This part turns on a ball launcher's pan axis and carries its tilting head. Datum: the pan axis, with Z = 0 at the pan hub's underside; X right, Y rear, Z up.

- Pan hub: a 32 mm bearing stands 2 mm below Z = 0; four M4 on a 43 mm circle.
- Tilt hub: axis along X at Y -51, Z 103.5. Its collar seats at X 85 from the left, and a 20 mm barrel passes through; four M4 on a 30 mm circle.
- Two gearmotors, 14 mm pilots, shafts 72.75 mm from their axes: one straight behind the pan axis, one behind the tilt axis and 15° down. Pinions start 7 mm from the motors' faces. Each motor takes four M4, 14 mm to both sides of the shaft's middle line, 12 mm before the shaft and 28 mm beyond it; "beyond" is to the right on the pan motor, and away from the tilt axis on the tilt motor.
- Two home sensors, one for each axis: two M3 each, 32.5 and 51.5 mm from the axis, on a line 22° to the left of the pan motor's shaft and 22° above the tilt motor's.
- Cables to the head: a grommet along X in a 20 mm hole at Y 8, Z 28.5.
- Stop pins, 8 mm: pan at X -42, for 18° each way; tilt 36 mm from its axis, swinging from straight below to 40° forward, plus 3° at each end.
- Every shot: 300 N rearward at X 0, 10.5 mm above the tilt axis.
- 4,000 a year.

The shot acts far to the side of the tilt hub's seat, so twist governs. To the middle of a 5 mm upright the lever is 87.5 mm, and the moment 26 N m. If only the 32.3 mm of plate beside the hub's hole carries it, the stress is 6 x 26,250/(32.3 x 25) = 195 MPa. That calls for S355, and for a long firing test.

One laser-cut plate with a single bend of 7.5 mm inside radius joins both axes. At 5 mm it leaves 2 mm to the pinions.

The pan pin runs in a curved slot 9 mm wide. The tilt pin runs in a gap cut under the upright's nose, whose ends stop it. The recoil passes round the gap's inner corner, so that corner has a 5 mm radius.

The gearmotors' pilots are reamed to 14.1 mm after bending, which fixes the gear centres. The plate is powder coated, with the hubs' seats left bare and the gearmotors' pilots and the sensors' M3 threads plugged. A coat of 0.07 mm would close the pilots to 13.96 mm, and the motors would not go in.

The part in CadQuery (millimetres):

```python
"""Yoke. The foot turns on the pan post; the upright carries the tilt hub, and the gap under its nose stops the tilt at both ends.
Here z = 0 is the foot's underside, 5 mm below the brief's datum."""

import math
import cadquery as cq

BALL_X = -22
BASE_Z = 36
BASE_T = 2.5
BASE_TOP = BASE_Z + BASE_T
PIVOT_Y = -71
PIVOT_Z = 175
ELEVATION = (5, 45)
PLATE_X, PLATE_T = 30, 5
TILT_BARREL = (20, 26)
TILT_PCD = 30
PAN_Y, PAN_RANGE, OVERRUN = -20, 15, 3
MODULE = 1.5
SECTOR_TEETH = 80
PINION_TEETH = 17
CENTRES = MODULE * (SECTOR_TEETH + PINION_TEETH) / 2
DRIVE_GAP, YOKE_T, YOKE_BEND, TILT_DRIVE_DIP = 28, 5, 7.5, 15
PILOT_PLAY = 0.1
VANE_R, VANE_ANGLES, SENSOR_PITCH = 42, (22, 48), 19
GEARMOTOR_HOLES = [(x, y) for x in (-12, 28) for y in (-14, 14)]
GEARMOTOR_PILOT = 14
PAN_HUB = dict(bore=15, ring=20.4, seat=32, width=9, length=30, land=20.5)  # two 6002 bearings
HUB_PCD = 43
YOKE_FRONT, YOKE_BACK, YOKE_NOSE = -30, 44, 22  # the ends of the yoke's bend, from the pan axis, and its radius round the tilt axis
YOKE_FOOT = [(58, YOKE_BACK), (42, 98), (-26, 98), (-56, 34), (-56, YOKE_FRONT)]
YOKE_UPRIGHT = [(56.5, 109), (56.5, 57), (YOKE_BACK, 36), (YOKE_BACK, YOKE_T + YOKE_BEND), (YOKE_FRONT, YOKE_T + YOKE_BEND), (YOKE_FRONT, 40)]
PAN_STOP_R = 42
TILT_STOP_R = 36
STOP_PIN = 8
GROMMET_AT, GROMMET_D = (-12, 100), 20
YOKE_Z = BASE_TOP + DRIVE_GAP
PAN_MOTOR = [(CENTRES - y, -x) for x, y in GEARMOTOR_HOLES]
TILT_MOTOR = [(CENTRES + x, -y) for x, y in GEARMOTOR_HOLES]


def polar(radius, angle):
    return radius * math.cos(math.radians(angle)), radius * math.sin(math.radians(angle))


def ring(diameter, count=4, start=45):
    return [polar(diameter / 2, start + 360 * k / count) for k in range(count)]


SENSOR_SCREWS = [polar(VANE_R + s * SENSOR_PITCH / 2, VANE_ANGLES[0]) for s in (-1, 1)]
HUB_SCREWS, TILT_SCREWS = ring(HUB_PCD), ring(TILT_PCD)


def drive_holes(plane, pilot, screws, motor):
    """What one aiming drive needs in the yoke: the hub's pilot and screws, the gearmotor's pilot and screws, and the sensor's M3 threads."""
    return (
        cq.Workplane(plane)
        .circle(pilot / 2 + 0.1)
        .moveTo(CENTRES, 0)
        .circle((GEARMOTOR_PILOT + PILOT_PLAY) / 2)
        .pushPoints(screws + motor)
        .circle(2.25)
        .pushPoints(SENSOR_SCREWS)
        .circle(1.5)
        .extrude(YOKE_T)
    )


inside, front, back = PLATE_X + PLATE_T + DRIVE_GAP - BALL_X, YOKE_FRONT, YOKE_BACK
pivot = (PIVOT_Y - PAN_Y, PIVOT_Z - YOKE_Z)
pan = cq.Plane(origin=(0, 0, 0), xDir=(0, 1, 0), normal=(0, 0, 1))
tilt = cq.Plane(origin=(inside, *pivot), xDir=(0, *polar(1, -TILT_DRIVE_DIP)), normal=(1, 0, 0))


def about(radius, angle):
    x, y = polar(radius, angle)
    return pivot[0] + x, pivot[1] + y


stop = OVERRUN + math.degrees(STOP_PIN / 2 / TILT_STOP_R)
low, high = -90 + stop, -90 - (ELEVATION[1] - ELEVATION[0]) - stop
gap, hook, heel = TILT_STOP_R - 5.5, TILT_STOP_R + 4, TILT_STOP_R + 6

# foot, with the pan stop's slot
swing = PAN_RANGE + OVERRUN
slot_in, slot_out = PAN_STOP_R - (STOP_PIN + 1) / 2, PAN_STOP_R + (STOP_PIN + 1) / 2
pan_slot = (
    cq.Workplane("XY")
    .moveTo(*polar(slot_out, 180 - swing))
    .threePointArc(polar(slot_out, 180), polar(slot_out, 180 + swing))
    .tangentArcPoint(polar(slot_in, 180 + swing), relative=False)
    .threePointArc(polar(slot_in, 180), polar(slot_in, 180 - swing))
    .tangentArcPoint(polar(slot_out, 180 - swing), relative=False)
    .close()
    .extrude(YOKE_T)
)
foot = (
    cq.Workplane("XY")
    .polyline([(inside - YOKE_BEND, front), (inside - YOKE_BEND, back), *YOKE_FOOT])
    .close()
    .extrude(YOKE_T)
    .edges("|Z")
    .filter(lambda e: e.Center().x < 60)
    .fillet(8)
    .cut(pan_slot)
)

# bend
bend = (
    cq.Workplane("YZ", origin=(inside - YOKE_BEND, 0, 0))
    .moveTo((front + back) / 2, YOKE_T / 2)
    .rect(back - front, YOKE_T)
    .revolve(90, (0, YOKE_T + YOKE_BEND), (-1, YOKE_T + YOKE_BEND))
)

# upright
upright = (
    cq.Workplane("YZ", origin=(inside, 0, 0))
    .polyline([about(YOKE_NOSE, 80), *YOKE_UPRIGHT, about(heel, low), about(gap, low)])
    .threePointArc(about(gap, (low + high) / 2), about(gap, high))
    .lineTo(*about(hook, high))
    .lineTo(*about(hook, high - 12))
    .lineTo(*about(YOKE_NOSE, 170))
    .threePointArc(about(YOKE_NOSE, 125), about(YOKE_NOSE, 80))
    .close()
    .extrude(YOKE_T)
)
upright = (
    upright.edges("|X")
    .filter(lambda e: e.Center().z > 20 and (e.Center().y > 40 or abs(e.Center().y - front) < 0.01))
    .fillet(8)
)
upright = (
    upright.edges("|X")
    .edges(cq.selectors.NearestToPointSelector((inside + YOKE_T / 2, *about(gap, low))))
    .fillet(5)  # the recoil passes round this corner
)
upright = (
    upright.edges("|X")
    .filter(
        lambda e: e.Center().z < pivot[1]
        and e.Center().y < pivot[0] - 10
        and gap - 0.5 < math.hypot(e.Center().y - pivot[0], e.Center().z - pivot[1]) < heel + 0.5
    )
    .fillet(2)
)
grommet = (
    cq.Workplane("YZ", origin=(inside, 0, 0))
    .moveTo(GROMMET_AT[0] - PAN_Y, GROMMET_AT[1] - YOKE_Z)
    .circle(GROMMET_D / 2)
    .extrude(YOKE_T)
)

yoke = (
    foot.union(bend)
    .union(upright)
    .cut(grommet)
    .cut(drive_holes(pan, PAN_HUB["seat"], HUB_SCREWS, PAN_MOTOR))
    .cut(drive_holes(tilt, TILT_BARREL[0], TILT_SCREWS, TILT_MOTOR))
)

result = yoke
```
